This shaft carries a driven cart wheel between two bearings and takes its torque from a coupling on the inboard side. 100 a year.

Distances from the wheel's middle:
- Wheel hub: 100 long, bore 100 H7, key 28 x 16 x 80.
- Bearings: 90 bore, 40 wide, centred 96 each side. The outboard one is kept on by a cap with an M16 bolt, the inboard one by a 90 x 3 circlip.
- Between hub and inboard bearing, a seal lip runs on 110. Outboard, a separate ring fills that gap.
- A second seal runs on 80, from 132 to 142 inboard.
- Coupling hub: bore 45, from 230 to 315 inboard, key 14 x 9 x 70.

Loads: 78 kN on the wheel, 750 N m normally and 1500 at most, reversing, at 18 rpm. Grease, dust.

Bending is modest: 78 kN x 0.192/4 = 3.7 kN m, or 52 MPa even if the keyway is counted as reducing 100 to 90. The coupling's 45 seat is the tight spot, with 84 MPa of torsion at 1500 N m before its keyway. That calls for quenched and tempered 42CrMo4, turned, with milled keyways and ground seats.

The steps follow the order of assembly. A solid 110 collar inboard of the wheel is both its stop and the seal's track. The wheel is pressed on from outboard, over the 90 journal, to a seat 0.08 oversize.

The wheel's seat ends 0.5 inside the hub, so the outboard ring bears on the hub. The outer end stands 0.2 past the bearing: the cap seats on the shaft and leaves the ring free. The inboard journal runs 6 past the circlip's groove to back it up. The coupling end stops 2 short of the coupling's face.

Every shoulder meets its seat in a radius, as a grinding wheel can't reach into a sharp inner corner and reversing torque starts cracks there, first at the 45 seat. The radii clear the chamfers of the parts seated there: 0.4 at the coupling, whose bore has a 0.5 chamfer, 0.8 at both ends of the wheel's seat, where hub and ring have 1, and 1.5 at the inboard bearing, which has 2. Nothing sits where the 90 journal steps down to 80, so that corner has 2. The 0.4 still raises the torsion beside it about 2.5 times: to 105 MPa at 750 N m, which this steel endures in reversal, and to 210 at 1500, short of yielding.

CAD program (CadQuery, mm):

```python
"""Left shaft."""

from math import radians, tan
import cadquery as cq

GAUGE, GAUGE_PLAY = 1435, 15  # standard gauge, P24 rail
WHEEL_W = 100
FLANGE_W = 25
WHEEL_X = (GAUGE - GAUGE_PLAY) / 2 - FLANGE_W + WHEEL_W / 2
SEAT_D, SEAT_TIGHT = 100, 0.08  # H7/s6
WHEEL_KEY = (28, 16, 80, 10)  # DIN 6885: width, height, length, depth in the shaft
LEAD_IN = 1
BEARING_BORE = 90
BEARING_W = 40
BEARING_U = 96
JOURNAL_D = BEARING_BORE + 0.02  # m6
BEARING_IN, BEARING_OUT = BEARING_U - BEARING_W / 2, BEARING_U + BEARING_W / 2
COLLAR_D = 110
STUB_D = 80
CAP_PLAY = 0.2
SEAT_GAP = 0.5  # the wheel's seat ends short of its hub
CAP_THREAD, CAP_DRILL = 28, 38  # M16
CLIP_GROOVE_D = 86.5
CLIP_GROOVE_W = 3.15
CLIP_LAND = 6
COUPLING_BORE = 45
COUPLING_X = (-420, 220)
HUB_L = 85
SHAFT_GAP = 2  # a shaft ends short of its coupling's face
COUPLING_KEY = (14, 9, 70, 5.5)
COUPLING_CORNER, WHEEL_CORNER, BEARING_CORNER, STUB_CORNER = 0.4, 0.8, 1.5, 2  # radii at the shoulders; they clear the chamfers of 0.5, 1 and 2 on the parts seated there

JOURNAL_END = BEARING_OUT + CAP_PLAY
# Each step as its diameter, from, to, and the radius of its inner corner; the collar has none
WHEEL_SEAT = [
    (JOURNAL_D, JOURNAL_END, WHEEL_W / 2 - SEAT_GAP, WHEEL_CORNER),
    (SEAT_D + SEAT_TIGHT, WHEEL_W / 2 - SEAT_GAP, -WHEEL_W / 2, WHEEL_CORNER),
    (COLLAR_D, -WHEEL_W / 2, -BEARING_IN, 0),
]
STUB_U = BEARING_OUT + CLIP_GROOVE_W + CLIP_LAND
HUB_SEAT_D = COUPLING_BORE + 0.05
LEFT_HUB = -WHEEL_X - COUPLING_X[0] + HUB_L
HUB_SEAT_L = HUB_L - SHAFT_GAP
SHAFT_END = LEFT_HUB - HUB_SEAT_L
STEPS = [
    *WHEEL_SEAT,
    (JOURNAL_D, -BEARING_IN, -STUB_U, BEARING_CORNER),
    (STUB_D, -STUB_U, LEFT_HUB, STUB_CORNER),
    (HUB_SEAT_D, LEFT_HUB, SHAFT_END, COUPLING_CORNER),
]
KEYWAYS = [(WHEEL_KEY, SEAT_D, 0), (COUPLING_KEY, COUPLING_BORE, LEFT_HUB - HUB_L / 2)]
CAP_CORE, CENTRE_DEPTH = 14, 4.5


def half_section(steps):
    """(radius, z) along the steps, with a lead-in on each outer corner and a radius in each inner one."""
    radii = [0, *[d / 2 for d, *_ in steps], 0]
    profile = cq.Workplane("XZ").moveTo(0, steps[0][1])
    for k, (d, start, end, corner) in enumerate(steps):
        r = d / 2
        if r > radii[k]:
            profile = profile.lineTo(r - LEAD_IN, start).lineTo(r, start - LEAD_IN)
        else:
            profile = profile.lineTo(r + corner, start).tangentArcPoint((r, start - corner), relative=False)
        if r > radii[k + 2]:
            profile = profile.lineTo(r, end + LEAD_IN).lineTo(r - LEAD_IN, end)
        else:
            profile = profile.lineTo(r, end + corner).tangentArcPoint((r + corner, end), relative=False)
    # centre hole
    return (
        profile.lineTo(CENTRE_DEPTH * tan(radians(30)), steps[-1][2])
        .lineTo(0, steps[-1][2] + CENTRE_DEPTH)
        .close()
    )


shaft = half_section(STEPS).revolve(360, (0, 0, 0), (0, 1, 0))

for (width, _, length, depth), d, middle in KEYWAYS:
    keyway = (
        cq.Workplane("YZ", origin=(d / 2 - depth, 0, middle))
        .slot2D(length, width, 90)
        .extrude(2 * depth)
    )
    shaft = shaft.cut(keyway)

# M16 for the cap
cap_hole = (
    cq.Workplane("XY", origin=(0, 0, JOURNAL_END))
    .circle(16 / 2)
    .extrude(-CAP_THREAD)
    .union(cq.Workplane("XY", origin=(0, 0, JOURNAL_END)).circle(CAP_CORE / 2).extrude(-CAP_DRILL))
)
shaft = shaft.cut(cap_hole)

clip_groove = (
    cq.Workplane("XY", origin=(0, 0, -BEARING_OUT))
    .circle(COLLAR_D / 2)
    .circle(CLIP_GROOVE_D / 2)
    .extrude(-CLIP_GROOVE_W)
)
result = shaft.cut(clip_groove)
```
